First reduction wheel of a servo's gear train, driven by the motor.
- Driver: brass pinion, 9 teeth, module 0.3, 20 degrees, profile shift +0.4, at 8.4 mm centres. Reduction 47:9.
- Carrier: a steel pinion with 11 teeth of module 0.3, shift +0.4, root 2.79 mm. Its teeth are turned down to 3.7 mm over the length that the wheel needs. The wheel must turn with it and never come loose.
- Room, from the wheel's lower face: another gear turns 1.45 mm above. A 6 mm shaft stands 10.5 mm from the wheel's axis.
- Torque 0.08 N·m at stall; about 6,000 rpm unloaded.
- Greased, closed gear room.
- 3,000 a year.

The centres and the ratio settle the teeth: 47 of module 0.3, with a shift of -0.4 to balance the pinion's. The tips come to 14.46 mm, which clears the 6 mm shaft by 0.27 mm.

The tooth force is only 0.08 / 0.00705 = 11 N. A 1.2 mm face gives about 11 / (1.2 × 0.3 × 0.29) = 105 MPa at the root, which is little for hardened steel, and leaves 0.25 mm under the next gear. The form factor is 0.29 and not the 0.4 of an unshifted gear, because the shift and the backlash thin the teeth. I use 420 stainless steel, hardened for wear at 6,000 rpm. Backlash is 0.03 mm, since this fast mesh should run free.

The hole is broached to the carrier's tooth form, so torque passes through teeth and not through friction. It grips the turned-down tips by 0.02 mm and has 0.02 mm of play on the flanks, so only one set of faces has to fit tightly. A 2.9 mm pilot clears the carrier's root, and a 90 degree countersink leads it in.

The model, in CadQuery:

```python
"""Wheel 1."""

from math import acos, cos, pi, radians, sin, tan
import cadquery as cq


class Gear:
    def __init__(self, module, teeth, shift, backlash):
        self.module = module
        self.teeth = teeth
        self.shift = shift
        self.backlash = backlash


pressure_angle, shift, backlash = 20, 0.4, 0.02
wheel_1 = Gear(0.3, 47, -shift, 1.5 * backlash)
pinion_1 = Gear(0.3, 11, shift, 0)
wheel_1_width = 1.2
seat_1_d = 3.7
pilot_1_d = 2.9
seat_press, seat_play, gear_chamfer = 0.02, 0.02, 0.1  # a wheel grips on its pinion's tips and is free on the flanks


def polar(r, angle):
    return r * cos(angle), r * sin(angle)


def tip_d(gear):
    return gear.module * (gear.teeth + 2 + 2 * gear.shift)


def root_d(gear):
    return tip_d(gear) - 4.5 * gear.module


def base_d(gear):
    return gear.module * gear.teeth * cos(radians(pressure_angle))


def half_tooth(gear, r):
    """Half the angle that an involute tooth fills at radius r, in radians."""
    pressure, roll = radians(pressure_angle), acos(min(base_d(gear) / 2 / r, 1))
    thickness = gear.module * (pi / 2 + 2 * gear.shift * tan(pressure)) - gear.backlash
    return thickness / (gear.module * gear.teeth) + tan(pressure) - pressure - tan(roll) + roll


def tooth_gaps(gear, width):
    """All the gaps of a gear, with rounded roots; a tooth stands on +X."""
    root, outside = root_d(gear) / 2, tip_d(gear) / 2 + 0.1 * gear.module
    start = max(base_d(gear) / 2, root + 0.3 * gear.module)
    radii = [start + (outside - start) * k / 4 for k in range(5)]
    left = [polar(r, pi / gear.teeth - half_tooth(gear, r)) for r in radii]
    right = [(x, -y) for x, y in left]
    gap = (
        cq.Workplane("XY")
        .moveTo(*left[0])
        .spline(left[1:], includeCurrent=True)
        .threePointArc((outside, 0), right[-1])
        .spline(right[-2::-1], includeCurrent=True)
        .threePointArc((root, 0), left[0])
        .close()
        .extrude(width)
        .val()
    )
    return (
        cq.Workplane("XY")
        .polarArray(0, 180 / gear.teeth, 360, gear.teeth)
        .eachpoint(lambda loc: gap.moved(loc))
    )


def seat_hole(pinion, seat_d, pilot_d, press=seat_press):
    """Corners of the broached hole that takes a pinion's turned-down teeth."""
    base, outer, middle = base_d(pinion) / 2, (seat_d - press) / 2, pi / pinion.teeth
    foot = (pilot_d / 2, middle - 0.7 * (middle - half_tooth(pinion, base)))  # clear of the rounded root
    flank = [foot] + [(r, half_tooth(pinion, r) + seat_play / 2 / r) for r in (base, (base + outer) / 2, outer)]
    tooth = [*((r, -a) for r, a in flank), (outer, 0), *reversed(flank)]
    return [polar(r, a + 2 * pi * k / pinion.teeth) for k in range(pinion.teeth) for r, a in tooth]


def seat_mouth_d(seat_d):
    """The countersink that leads a pinion into its wheel."""
    return seat_d + 2 * gear_chamfer


gear = wheel_1
width = wheel_1_width
pinion = pinion_1
seat_d = seat_1_d
pilot_d = pilot_1_d

seat = cq.Workplane("XY").polyline(seat_hole(pinion, seat_d, pilot_d)).close().extrude(width)

wheel = (
    cq.Workplane("XY")
    .circle(tip_d(gear) / 2)
    .extrude(width)
    .edges("%CIRCLE")
    .chamfer(gear_chamfer)
    .faces(">Z")
    .workplane()
    .cskHole(pilot_d, seat_mouth_d(seat_d), 90)
    .cut(seat)
    .cut(tooth_gaps(gear, width))
)

result = wheel
```
